A robot's hollow steel column has two hand holes in its back, through which a fitter reaches the cable plugs. Each needs a cover that keeps hands and coarse dust out.

The opening is 150 mm wide and 240 mm high with 30 mm corner radii. From its centre, the column wall has six M6 threads at 87 mm left and right, at heights of -120, 0 and +120 mm. The wall is flat, 284 mm wide, and lies between two side plates that stand 8 mm proud of it. The column swings at up to 90°/s, indoors, in feed or flour dust; the cover carries nothing but its own weight and the odd knock. It comes off only for cable work.

Four hundred covers a year.

This is a flat lid, so I cut it by laser from 3 mm S235 sheet and powder-coat it. A pressed or moulded lid would need a tool and do nothing more.

The plate is 198 x 288 mm. It overlaps the opening by 24 mm on every side, and leaves 43 mm to the column's side plates, enough for fingers to lift it off. The side screws fall midway in the overlap, 12 mm outside the line of the opening's side and 12 mm from the plate's edge, so the sheet is pulled flat on both sides of them.

The six holes are 6.6 mm, normal clearance for M6, which absorbs the scatter of threads drilled in a welded wall. With screws 120 mm apart up the sides and 174 mm across, 3 mm sheet stays close to the wall without a folded rim. There is no gasket: a flat lap is enough against coarse dust. The 12 mm corner radii take away the sharp points. The hole pattern is symmetrical, so the lid fits either way up.

CAD program (CadQuery, mm):

```python
"""Service cover."""

import cadquery as cq

PLATE_3 = 3.04
CLEAR = {3: 3.4, 4: 4.5, 5: 5.5, 6: 6.6, 8: 9, 10: 11, 12: 13.5, 16: 17.5}  # ISO 273
SERVICE_COVER = (198, 288)
SERVICE_SCREWS = (174, 120)
SERVICE_SPOTS = [(i * SERVICE_SCREWS[0] / 2, j * SERVICE_SCREWS[1]) for i in (-1, 1) for j in (-1, 0, 1)]
size = SERVICE_COVER
thickness = PLATE_3
holes = SERVICE_SPOTS
hole_d = CLEAR[6]
corner = 12

plate = (
    cq.Workplane("XY")
    .rect(*size)
    .extrude(thickness)
    .edges("|Z")
    .fillet(corner)
    .faces(">Z")
    .workplane(origin=(0, 0, thickness))
    .pushPoints(holes)
    .hole(hole_d)
)

result = plate
```
